Twelve times a year we need a part that closes the belly of a mine rover and carries its 10.5 kg battery, so that both come out downward together. From the middle of the belly opening, which is 298 x 220 mm, the hull offers eight M6 threads at x = ±43 and ±129 and y = ±136 mm; a 2 mm spacer frame and a foam seal 6 mm wide lie between hull and part, and the battery's feet have 5.5 mm holes at x = ±137 and y = ±60 mm, with its body ending at x = ±130. The hull's floor is 145 mm over the ground and rocks 110 mm high must pass; the rover may ground on the part with 1,000 N, and water that gets into the hull must be let out here.

One flat plate does both jobs: 326 x 296 mm of 6061, laser-cut, 10 mm thick. Grounding hardly strains it. With 1,000 N in the middle of the 272 mm between screw rows, it sees about 13 MPa. The thickness serves the battery's M5 threads, which must not break through into the wet. They are 7.3 mm deep, and a flat drill leaves 1.5 mm of floor under their core holes. A stiff plate also keeps the seal pressed along the two ends, where there are no screws.

The eight M6 screws are countersunk from below, so no head catches on rock. The underside is then 133 mm over the ground, 23 mm above the highest rock.

A hole for an M10 x 1 drain plug stands at x = 135 mm. It is just beyond the battery's body and still inside the opening, so it drains the hull without crossing the seal. The plate is anodised.

The model, in CadQuery:

```python
"""Tray. The middle of the belly opening lies at x = 293, y = 0; z = 0 is the underside, and the battery stands on top."""

import cadquery as cq

TRAY_X = 293
TRAY = (326, 296)
TRAY_T = 10
NUT_BAR_Y = 136
TRAY_SCREW_XS = (-129, -43, 43, 129)
TRAY_SCREWS = [(TRAY_X + x, side * NUT_BAR_Y) for x in TRAY_SCREW_XS for side in (1, -1)]
BATTERY_HOLE = (137, 60)
DRAIN = (428, 10, 8)
PITCH = {2.5: 0.45, 3: 0.5, 4: 0.7, 5: 0.8, 6: 1, 8: 1.25, 10: 1.5}
CLEAR = {2.5: 2.9, 3: 3.4, 4: 4.5, 5: 5.5, 6: 6.6, 8: 9, 10: 11}
SCREWS = {"Sunk": ("ISO10642 M", {3: (6.72, 1.86, 2), 4: (8.96, 2.48, 2.5), 5: (11.2, 3.1, 3), 6: (13.44, 3.72, 4), 8: (17.92, 4.96, 5)})}
SUNK_BY = 0.3

BATTERY_SCREWS = [(i * BATTERY_HOLE[0], k * BATTERY_HOLE[1]) for i in (1, -1) for k in (1, -1)]

tray = (
    cq.Workplane("XY", origin=(TRAY_X, 0, 0))
    .box(*TRAY, TRAY_T, centered=(True, True, False))
    .edges("|Z")
    .fillet(12)
)

# Countersunk from the underside
mouth = SCREWS["Sunk"][1][6][0] + 2 * SUNK_BY
tray = (
    tray.faces("<Z")
    .workplane(origin=(0, 0, 0))
    .pushPoints(TRAY_SCREWS)
    .cskHole(CLEAR[6], mouth, 90)
)

# Blind M5 threads, with the core hole 1.5 pitches deeper
tray = (
    tray.faces(">Z")
    .workplane(origin=(TRAY_X, 0, TRAY_T))
    .pushPoints(BATTERY_SCREWS)
    .cboreHole(5 - PITCH[5], 5, 7.3, depth=7.3 + 1.5 * PITCH[5])
)

tray = (
    tray.faces(">Z")
    .workplane(origin=(DRAIN[0], 0, TRAY_T))
    .hole(DRAIN[1])  # M10 x 1
)

result = tray
```
